Each of the two towers of a vehicle wheelchair lift is a pair of plates with the lift's arms pinned between them. This is the plate on the side away from the passenger; one design serves both towers. Datum: vehicle floor z = 0, upper pin x = 0, x outward, in mm.

- Upper arm pin, 20 diameter, at (0, 415): pulls outward and down with 15 kN on this plate.
- Lower pin's bush, 23 outside, at (100, 210): pushes back with 14 kN.
- Bending at the foot: up to 1.6 kN·m.
- Welded to a base whose top, at z = 28, runs from x = −24 to 178, and to a back channel along x = −24.
- Left tower: pump panel on M6 screws at (10, 160), (165, 160), (25, 440), (85, 330).
- Right tower: lock parts on M4 screws at (85, 245), (52, 165), (126, 106), (112, 51), (112, 89).
- Hose guide inside: M4 screws at (74, 115) and (106, 115).
- Arms swing close inside, so there is no room for nuts.
- A hoist must be able to lift the unit here.

Yearly need: 4,000.

Two pins load the plate in its own plane, so a flat profile is enough: 6 mm S355, laser cut and powder coated. At the upper pin the hole bears 15,000 / (20 × 6) = 125 MPa.

The bending grows toward the floor, and so does the plate: 44 mm wide at the top without the hoist's lug, 218 mm at the foot. The base's top bears 202 mm of that foot, and there 1.6 kN·m gives only about 39 MPa. Across the two slots at z = 87 it gives about 69 MPa, still far below the 355 MPa at which the steel yields. The sloping front edge stays 50 mm from the upper pin's centre.

The pin and bush holes are reamed after welding, because the heat would otherwise pull the tower's two plates out of line. All the small holes are tapped in the plate, M6 and M4, which keeps nuts out of the arms' way. Both sets are in every plate, so left and right are the same piece. For the hoist's hook, the plate's top has a lug that reaches back to x = −70 between z = 436 and 484, with a 14 mm hole at (−46, 460), clear of arm and panel. The hook could not get into a hole above the upper pin: with the lift folded, the upper arm stands 2 mm behind the plate there, and on the left tower the pump panel stands 12 mm in front of it. Hooks in the two towers still cannot carry the lift alone: folded, its centre of mass lies higher than the holes and some 200 mm further out, so it would turn over. Slings round the tops of the two posts that carry the platform must hold it upright.

The model, in CadQuery:

```python
"""Outer tower plate."""

import cadquery as cq

UPPER_PIN, LOWER_PIN = (0, 415), (100, 210)
PIN_D = 20
BUSH_D = 23
BASE_H = 28
TOWER_T = 6
TOWER_REAR = -24
LUG_REAR = -70  # the lug holds the lifting eye clear of the folded arm and the pump panel
LUG_LOW = 436
HOSE_GUIDE = (90, 115)
HOSE_SCREWS = 16
SOLENOID = (112, 70)
SOLENOID_SCREWS = 19
SPRING_POST = (126, 106)
LOCK_SCREWS = ((85, 245), (52, 165))
CHASSIS_BOLTS = ((10, 160), (165, 160), (25, 440), (85, 330))

small_screws = [
    *LOCK_SCREWS,
    SPRING_POST,
    *[(SOLENOID[0], SOLENOID[1] + s * SOLENOID_SCREWS) for s in (-1, 1)],
    *[(HOSE_GUIDE[0] + s * HOSE_SCREWS, HOSE_GUIDE[1]) for s in (-1, 1)],
]

slots = (
    cq.Workplane("XZ")
    .pushPoints([(164, 87), (4, 87)])
    .rect(34, 10)
    .extrude(TOWER_T, both=True)
    .edges("|Y")
    .fillet(3)
)

part = (
    cq.Workplane("XZ", origin=(0, -TOWER_T / 2, 0))
    .polyline([(TOWER_REAR, BASE_H), (194, BASE_H), (194, 160), (20, 484),
               (LUG_REAR, 484), (LUG_REAR, LUG_LOW), (TOWER_REAR, LUG_LOW)])
    .close()
    .extrude(-TOWER_T)
    .edges("|Y").edges("not(<Z or >X)").fillet(20)  # top and lug
    .edges("|Y").edges(">X").edges(">Z").fillet(30)
    .pushPoints([UPPER_PIN]).hole(PIN_D)
    .pushPoints([LOWER_PIN]).hole(BUSH_D)
    .pushPoints([(-46, 460)]).hole(14)  # lifting eye
    .pushPoints(CHASSIS_BOLTS).hole(6)
    .pushPoints(small_screws).hole(4)
    .cut(slots)
)

result = part
```
